A thermal blanket is needed round the fork half of a boom's elbow hinge. x runs along the tube, with the pivot at x = 0; angles start from the pivot's side.

- It lies on 34 mm diameters: a harness collar up to x = -107 and the fork from x = -59 on.
- Ends: the collar's clamp at x = -115; the other hinge half's blanket begins at x = 15 and swings away.
- From x = -29 on, the fork's cheeks leave the round within ±73°.
- A latch plate 14 mm wide stands at 180°, from x = -15 to 8, and must stay reachable.
- A switch and its wire come through between about 100° and 124°, x = 5 to 12. On the other hinge they are on the opposite hand.
- Sun and shade in orbit, down to -60 °C; four a year.

The hinge must move and its latch be reached, so the blanket is a sleeve with windows. It is quilted fabric, cut flat, rolled round the fork and taped; for four a year that needs no tooling.

It runs from x = -115 to 12, which leaves 3 mm to the next blanket so the two never catch. The bore is 34 mm and the quilt 5 mm thick.

The seam lies on the pivot's side. A window from x = -31 opens 73° to each side of it and lets the cheeks out, so the seam only has to close behind the hinge. Opposite, a window of ±28° from x = -16 frees the latch plate.

Two more windows, from 93° to 130° and mirrored at 230° to 267°, start at x = -12. Only one is used for a switch on each hinge, but having both lets one pattern fit either hand.

The part in FreeCAD (millimetres):

```python
"""Fork cuff."""

import FreeCAD as App
import Part
from FreeCAD import Vector

BARREL_D = 34
NOSE_X = 12
FORK_SHOULDER = -29
LATCH_FACE_X = -16
COLLAR_AT = 120
COLLAR_W = 10
CUFF_T, SEAM = 5, 2    # blanket over the hinges, open seam in degrees
CUFF_END, WINDOW = COLLAR_AT - COLLAR_W / 2, 73


def hinge_window(x0, x1):
    return [(x0, x1, 0, WINDOW), (x0, x1, 360 - WINDOW, 360)]


LATCH_AND_WIRE = [(LATCH_FACE_X, NOSE_X, 152, 208), (-12, NOSE_X, 93, 130), (-12, NOSE_X, 230, 267)]

x0, x1 = -CUFF_END, NOSE_X
r, t = BARREL_D / 2, CUFF_T
cuts = hinge_window(FORK_SHOULDER - 2, NOSE_X) + LATCH_AND_WIRE


def rolled(a, b, inner, outer, start, end):
    points = [Vector(a, inner, 0), Vector(b, inner, 0), Vector(b, outer, 0), Vector(a, outer, 0)]
    strip = Part.Face(Part.makePolygon(points + points[:1]))
    strip.rotate(Vector(0, 0, 0), Vector(1, 0, 0), start)
    return strip.revolve(Vector(0, 0, 0), Vector(1, 0, 0), end - start)


blanket = rolled(x0, x1, r, r + t, SEAM / 2, 360 - SEAM / 2)
for a, b, start, end in cuts:
    blanket = blanket.cut(rolled(a, b, r - 1, r + t + 1, start, end))

result = blanket
Part.show(result)
```
